This part closes the upper end of a 25 mm bore air cylinder at up to 6 bar. Datum: the bore's axis at the barrel's end face; front is toward the operator.

- The barrel's end lies within 80 mm width, from 21 mm in front of the axis to 39 mm behind, flush with the face of a wall that ends 17 mm lower.
- It has M4 threads, 12 mm deep, at x = ±20, 3 and 25 mm behind the axis.
- A 3.3 mm air hole opens into the bore 7 mm below the end.
- Two moving 8 mm guide rods pass at x = ±32, 10 mm in front. They are guided elsewhere. On the down stroke their ends sink to 103 mm below the barrel's end. The pair comes back up with 62 N; 75 N is the most that an open edge may close with.
- The piston rod's end rises to 2 mm below the barrel's end. Its nut, 15 mm over the corners, reaches 3.2 mm below.
- A 16 x 2 mm bumper disc must catch the rod if it overtravels.
- Seal: O-ring 27 x 2.

We build 120 a year, for indoor use.

At 6 bar, air acts out to the seal groove's 32.2 mm diameter: 0.6 MPa x 814 mm² = 490 N. The axis lies 3 mm in front of the front two of the four M4 screws, so by leverage about the rear two they carry 490 N x 25 / 22 = 557 N, or 280 N each. An M4 screw of class 8.8 bears 5 kN. A 10 mm plate of 6061 leaves 5.5 mm under their sunk heads.

A 24.9 mm spigot centres the cap. It is 4 mm long, so it ends before the air hole, whose edge is 5.35 mm down. The O-ring lies in a face groove 1.55 mm deep, squeezed 22 %. A 16.2 mm recess runs through the spigot and 1 mm into the plate. It seats the bumper and gives the rod's nut room.

The guide rods pass through 9 mm holes with 0.5 mm all round, so the cap never fights their bushes. A 0.4 mm chamfer on the underside leads their ends back in. Low collars surround these holes, and a low boss stands on the axis.

Milling suits 120 a year. Spigot, groove and holes are cut in one set-up from below, which keeps them concentric.

The part in FreeCAD (millimetres):

```python
"""Cylinder cap.

z = 0 is the barrel's end face, with z up; the bore's axis lies at y = -39, and the front is toward -y.
"""

import FreeCAD as App
import Part
from FreeCAD import Vector

SIDES = (-1, 1)
CLEAR = {3: 3.4, 4: 4.5, 5: 5.5, 6: 6.6}
COUNTERBORE = {3: 6.5, 4: 8, 5: 9.5}
HEAD_SINK = {3: 3.5, 4: 4.5, 5: 5.5}
LEAD_IN = 0.4  # chamfer on the spigot and on the guide rods' holes
BORE = 25
AXIS_Y = -39
BARREL_W = 80
BARREL_D = 60
CAP_T = 10
SPIGOT_H = 4
SPIGOT_D = BORE - 0.1
CAP_SCREWS = [(s * 20, y) for s in SIDES for y in (-36, -14)]
CAP_BOSS, CAP_COLLAR, CAP_BOSS_H = 11, 13, 1
COVER_RING, COVER_GROOVE = (27, 2), (2.6, 1.55)
BUMPER, BUMPER_SINK = (16, 2), 1  # the disc catches the piston rod if it overtravels
GUIDE_X = 32
GUIDE_Y = -49
GUIDE_D = 8


def block(xs, ys, zs, radius):
    """A box between limits, with its upright edges rounded."""
    size = [b - a for a, b in (xs, ys, zs)]
    box = Part.makeBox(*size, Vector(xs[0], ys[0], zs[0]))
    upright = [e for e in box.Edges if e.BoundBox.ZLength > size[2] / 2]
    return box.makeFillet(radius, upright)


def rod(d, x, y, z0, z1):
    return Part.makeCylinder(d / 2, z1 - z0, Vector(x, y, z0))


def reamed(d, x, y, depth):
    """A hole up from z = 0, with a lead-in at its mouth."""
    lead_in = Part.makeCone(d / 2 + LEAD_IN, d / 2, LEAD_IN, Vector(x, y, 0))
    return rod(d, x, y, 0, depth).fuse(lead_in)


def counterbored(m, x, y, top, depth):
    hole = rod(CLEAR[m], x, y, top - depth, top)
    return hole.fuse(rod(COUNTERBORE[m], x, y, top - HEAD_SINK[m], top))


def spigot_and_groove(x, y):
    """Centres a cover in the bore and takes its O-ring."""
    spigot = rod(SPIGOT_D, x, y, LEAD_IN - SPIGOT_H, 0).fuse(
        Part.makeCone(SPIGOT_D / 2 - LEAD_IN, SPIGOT_D / 2, LEAD_IN, Vector(x, y, -SPIGOT_H))
    )
    inner, outer = COVER_RING[0], COVER_RING[0] + 2 * COVER_GROOVE[0]
    groove = rod(outer, x, y, 0, COVER_GROOVE[1]).cut(rod(inner, x, y, 0, COVER_GROOVE[1]))
    return spigot, groove


cap = block((-BARREL_W / 2, BARREL_W / 2), (-BARREL_D, 0), (0, CAP_T), 2)

spigot, groove = spigot_and_groove(0, AXIS_Y)
cap = cap.fuse(spigot).cut(groove)
cap = cap.cut(rod(BUMPER[0] + 0.2, 0, AXIS_Y, -SPIGOT_H, BUMPER_SINK))

cap = cap.fuse(rod(CAP_BOSS, 0, AXIS_Y, CAP_T, CAP_T + CAP_BOSS_H))

for x, y in CAP_SCREWS:
    cap = cap.cut(counterbored(4, x, y, CAP_T, CAP_T))

for s in SIDES:
    cap = cap.fuse(rod(CAP_COLLAR, s * GUIDE_X, GUIDE_Y, CAP_T, CAP_T + CAP_BOSS_H))
    cap = cap.cut(reamed(GUIDE_D + 1, s * GUIDE_X, GUIDE_Y, CAP_T + CAP_BOSS_H))

result = cap.removeSplitter()
Part.show(result)
```
